Please design the hollow wrist body of a robot arm. Datum: where the fifth axis (x) and sixth axis (z, tool downward) cross.

- From +x: an output hub with a Ø55 shoulder at x = 43, a Ø40 spigot to x = 30, two 3 mm pins 3 mm proud at (y, z) = (24, 0) and (−23.6, −4.2), and 90° conical seats, Ø5.6, above and below at x = 34.8. The fixed gear round it, with its screw heads, is Ø70 as far in as x = 51 and Ø54 as far as x = 47. A fixed Ø77 ring ends at x = 52.4.
- From below: the sixth drive, Ø57 body, flange face at z = −47, eight M3 screws on Ø64 reaching 6 mm in, a pin at y = 32. Its Ø70 gear flange and screw heads reach z = −58.
- On top, z = 55: an Ø83 cap with fingers 13 mm long and Ø79 barbs 10.5 mm down.

Cables coil inside. Peak torque is 19 N m on each axis; 5 kg hangs 90 mm below centre. We need 400 a year.

A hollow body with a side branch suits a sand casting in A356 on one core, with its seats milled from three sides. The outside is Ø83 to match the cap. A Ø76 bore leaves 3.5 mm of wall and room for the cable coil. A Ø77 stub meets the fixed ring with a 0.4 mm gap and blends into the barrel at R7.

An 8 mm ledge holds the sixth drive's M3 threads. Below it, a Ø72 recess clears the gear flange.

A Ø56 boss surrounds the hub's Ø40 bore. Two M5 cone-point screws run through it at x = 34.5, 0.3 mm inward of the hub's seats, so tightening draws the wrist onto the shoulder. One is reached from the top, the other through a 6 mm way in the ledge. One pin gets a round hole and the other a slot, which takes up error in their spacing.

The cap's barbs hook into a groove of Ø79.2. An 8 mm wide notch in the rim lets a blade lift the cap.

The part in CadQuery (millimetres):

```python
"""Wrist."""

import math
import cadquery as cq

J5_SEAT = 62
J6_SEAT = -47
EDGE = 0.4  # lead-in on every turned edge
PIN_D, PIN_L, PIN_LEAD = 3, 6, 0.3  # the dowel that lets a part on one way only, and the lead-in of its hole
SLOT_TRAVEL, SLOT_PLAY = 0.6, 0.04  # of a dowel in its slot, along and across
SEAT_DEPTH = 10 - 2
S14_RADIUS, S14_CIRCLE, S14_BOLTS, S14_BOLT, S14_SEAT_D, S14_FACE = 38.5, 64, 8, 3, 57, 16
NARROW_RING_W = 10
CORE_ROUND = 3
WRIST_D, WRIST_BOTTOM, WRIST_TOP, WRIST_BLEND = 83, -58, 55, 7
WRIST_BORE = 76
CAP_SKIRT = 14
CAP_SEAT = 78
CAP_BARB = 0.5
CAP_FINGERS = 12
NOTCH_W, NOTCH_H, NOTCH_ANGLE = 8, 1.2, 180 / CAP_FINGERS  # for a blade to lift the cap, before the finger nearest the forearm
HUB_D = 40
HUB_TOP = 32
HUB_FLANGE_D = 55
HUB_FLANGE_T = 3
HUB_BOSS_D = 56
HUB_PIN_AT = 24
HUB_PIN_ANGLES = (90, 260)
HUB_SCREW = 5
HUB_SCREW_Z = 27.5
HUB_SCREW_WAY = 6
WAY_SPOT_D = 8  # a spot face, level with the J6 seat, from which the lower screw's way is drilled
GEAR_ROOM_D, GEAR_ROOM_Z = 71, 12
BAND_TOP = J6_SEAT - WRIST_BOTTOM
HUB_SEAT = S14_FACE + HUB_FLANGE_T
CAP_GROOVE = (WRIST_TOP - CAP_SKIRT + 0.5, WRIST_TOP - CAP_SKIRT + 3.5)

base = cq.Plane.XY()
neck = cq.Plane(origin=(J5_SEAT, 0, 0), xDir=(0, 0, 1), normal=(-1, 0, 0))
seat = cq.Plane(origin=(0, 0, J6_SEAT), xDir=(-1, 0, 0), normal=(0, 0, -1))


def polar(radius, angle):
    return radius * math.cos(math.radians(angle)), radius * math.sin(math.radians(angle))


def turned(points, frame, spot=(0, 0)):
    """A half section (radius, z), revolved about the z of a frame, or parallel to it at a spot."""
    plane = cq.Plane(origin=frame.toWorldCoords((*spot, 0)), xDir=frame.xDir, normal=frame.yDir * -1)
    return cq.Workplane(plane).polyline(points).close().revolve(360, (0, 0, 0), (0, 1, 0))


def disc(d, z0, z1, frame):
    return cq.Workplane(frame).workplane(offset=z0).circle(d / 2).extrude(z1 - z0)


def bore_section(radius, z, depth):
    """A bore from z, with a lead-in."""
    way = math.copysign(EDGE, depth)
    return [(0, z - way), (radius + 2 * EDGE, z - way), (radius, z + way), (radius, z + depth), (0, z + depth)]


def dowel_socket(d, spot, z, depth, frame):
    """For the free end of a dowel that stands out by depth: a reamed hole with its lead-in and the point of its drill."""
    way = math.copysign(1, depth)
    end, drill, extra = z + depth + way * 0.5, d - 0.2, 0.8
    return turned([(0, z), (d / 2 + PIN_LEAD, z), (d / 2, z + way * PIN_LEAD), (d / 2, end), (drill / 2, end),
                   (drill / 2, end + way * extra), (0, end + way * (extra + 0.18 * drill))], frame, spot)


def dowel_slot(d, anchor, spot, z, depth, frame):
    """For the free end of a dowel that only clocks the piece: the slot takes up the error in its distance from the anchor."""
    start, end = frame.toWorldCoords((*anchor, z)), frame.toWorldCoords((*spot, z))
    plane = cq.Plane(origin=end, xDir=end - start, normal=frame.zDir)
    width = d + SLOT_PLAY
    mouth = width + 2 * PIN_LEAD
    lead = cq.Workplane(plane).slot2D(SLOT_TRAVEL + mouth, mouth).extrude(PIN_LEAD, taper=45)
    return cq.Workplane(plane).slot2D(SLOT_TRAVEL + width, width).extrude(depth + 0.5).union(lead)


def is_blend(edge):
    """Where two round walls meet."""
    return edge.geomType() not in ("LINE", "CIRCLE")


def wrist_body():
    return (
        disc(WRIST_D, WRIST_BOTTOM, WRIST_TOP, base)
        .union(disc(2 * S14_RADIUS, NARROW_RING_W, J5_SEAT, neck))
        .edges().filter(is_blend).fillet(WRIST_BLEND)
    )


def wrist_room():
    """The wrist's hollow, with the ledge for the J6 module and the boss for the J5 hub left standing in it."""
    return (
        disc(WRIST_BORE, J6_SEAT + SEAT_DEPTH, WRIST_TOP + 1, base)
        .faces("<Z").edges().fillet(CORE_ROUND)
        .cut(disc(HUB_BOSS_D, NARROW_RING_W, HUB_TOP + 0.7, neck))
        .edges().filter(is_blend).fillet(2)
    )


wrist = wrist_body().cut(wrist_room())

# the cap's seat, groove and notch
notch = (
    cq.Workplane("XY").box(NOTCH_W, NOTCH_W, 2 * NOTCH_H)
    .translate((CAP_SEAT / 2, 0, WRIST_TOP))
    .rotate((0, 0, 0), (0, 0, 1), NOTCH_ANGLE)
)
wrist = (
    wrist
    .cut(turned(bore_section(CAP_SEAT / 2, WRIST_TOP, -CAP_SKIRT - 1), base))
    .cut(disc(CAP_SEAT + 2 * CAP_BARB + 0.2, *CAP_GROOVE, base))
    .cut(notch)
)

# the J6 seat
way_spot = (
    cq.Workplane("XY", origin=(J5_SEAT - HUB_SCREW_Z, 0, J6_SEAT))
    .circle(WAY_SPOT_D / 2).extrude(-BAND_TOP)
)
bolt_holes = (
    cq.Workplane(seat)
    .polarArray(S14_CIRCLE / 2, 180 / S14_BOLTS, 360, S14_BOLTS)
    .circle(S14_BOLT / 2).extrude(-SEAT_DEPTH - 0.5)
)
wrist = (
    wrist
    .cut(disc(GEAR_ROOM_D + 1, 0, BAND_TOP, seat))
    .cut(way_spot)
    .cut(turned(bore_section(S14_SEAT_D / 2, 0, -SEAT_DEPTH - 0.5), seat))
    .cut(bolt_holes)
)

# the J5 gear room and hub seat
wrist = (
    wrist
    .cut(disc(GEAR_ROOM_D, NARROW_RING_W, GEAR_ROOM_Z, neck))
    .cut(disc(HUB_FLANGE_D + 1, GEAR_ROOM_Z, HUB_SEAT, neck))
    .cut(turned(bore_section(HUB_D / 2, HUB_SEAT, HUB_TOP + 1 - HUB_SEAT), neck))
)

# the dowels of the hub, and the one between two bolts that turns the J6 module's inlet toward its cable
hub_pins = [polar(HUB_PIN_AT, angle) for angle in HUB_PIN_ANGLES]
wrist = (
    wrist
    .cut(dowel_socket(PIN_D, hub_pins[0], HUB_SEAT, PIN_L / 2, neck))
    .cut(dowel_slot(PIN_D, *hub_pins, HUB_SEAT, PIN_L / 2, neck))
    .cut(dowel_socket(PIN_D, polar(S14_CIRCLE / 2, 90), 0, -PIN_L / 2, seat))
)

# the hub screws, on their spot faces: one is reached under the cap, the other through the J6 seat
screw_x, screw_face = J5_SEAT - HUB_SCREW_Z, HUB_BOSS_D / 2 - 1
screw_holes = cq.Workplane("XY", origin=(screw_x, 0, 0)).circle(HUB_SCREW / 2).extrude(screw_face, both=True)
screw_way = cq.Workplane("XY", origin=(screw_x, 0, screw_face)).circle(HUB_SCREW_WAY / 2).extrude(WRIST_TOP)
wrist = wrist.cut(screw_holes).cut(screw_way).cut(screw_way.mirror("XY"))

result = wrist
```
